The battery of a serving cart hangs flat under its lower shelf, held by one of these at each end.

The pack is 410 x 115 x 35 mm and weighs 2.3 kg; its upper side lies against the shelf. Reckon with three times its weight when the cart bumps. A plug leaves one end face on the centreline, 20 mm below the shelf. It is 10.2 x 5.2 mm and must go in and out with the pack in place. Both holders are to be the same.

The shelf is 10 mm plywood, and nothing may show on top of it. Beyond each end of the pack there are 45 mm to the frame, and 9 mm beside one long edge. Nothing may hang lower than the frame, 40 mm under the shelf. Twenty pieces a year.

Each end carries 1.15 kg x 9.81 x 3 = 34 N. I make a printed PETG tray that takes the last 25 mm of the pack. It is printed standing on its open end, with support under the end wall, so the weight stresses floor and walls along the layers. Only the ears bend across them, with less than 5 MPa at the screw holes.

Inside it is 115.3 mm wide and 35 deep, so the pack is held up against the shelf. Floor, sides and end wall are 3 mm thick, which puts the underside 38 mm below the shelf. The floor strip, 25 x 3 mm over 115, sees 13 MPa even without help from the end wall.

Two ears, 16 mm wide and 6.5 thick, reach out past the pack's end for screws from below. A 13 mm screw then goes 6.5 mm into the plywood and stays hidden. The tray pries on the ears' outer edge, so each screw pulls 34 x 31.5 / 8 / 2 = 67 N.

An 18 mm hole in the end wall, 20 mm below the shelf, leaves the plug free.

The model, in FreeCAD:

```python
"""Battery cradle. Takes one end of the pack; z = 0 lies against the shelf."""

import FreeCAD as App
import Part
from FreeCAD import Vector

WIDE = 40
M3_FREE = 3.4
PLAY = 0.3
FLOOR_GAP = 90
SHELF_Z = FLOOR_GAP + WIDE
LOW_RAIL_Z = FLOOR_GAP + WIDE / 2
BATTERY_W = 115
BATTERY_H = 35
XT_WINDOW = 18
STRAP_T, STRAP_DEEP, STRAP_FOOT, STRAP_EAR = 3, 25, 16, 6.5
Y = Vector(0, 1, 0)
Z = Vector(0, 0, 1)
BOTH = (-1, 1)


def block(x0, x1, y0, y1, z0, z1):
    return Part.makeBox(x1 - x0, y1 - y0, z1 - z0, Vector(x0, y0, z0))


def holes(places, d, depth, way=Z):
    """Holes down from each place, against the given way."""
    return [Part.makeCylinder(d / 2, depth, place, -way) for place in places]


STRAP_HOLES = [(s * BATTERY_W / 4, (STRAP_DEEP + STRAP_FOOT) / 2 + STRAP_T) for s in BOTH]

half, end = (BATTERY_W + PLAY) / 2, STRAP_DEEP / 2 + STRAP_T
cradle = block(-half - STRAP_T, half + STRAP_T, -STRAP_DEEP / 2, end, -BATTERY_H - STRAP_T, 0)
cradle = cradle.multiFuse([
    block(x - STRAP_FOOT / 2, x + STRAP_FOOT / 2, end, end + STRAP_FOOT, -STRAP_EAR, 0)
    for x, _ in STRAP_HOLES
]).removeSplitter()
cradle = cradle.cut(block(-half, half, -STRAP_DEEP / 2, STRAP_DEEP / 2, -BATTERY_H, 0))
cradle = cradle.cut(holes([Vector(x, y, 0) for x, y in STRAP_HOLES], M3_FREE, STRAP_EAR))
cradle = cradle.cut(holes([Vector(0, end, LOW_RAIL_Z - SHELF_Z)], XT_WINDOW, STRAP_T, Y))

result = cradle.removeSplitter()
Part.show(result)
```
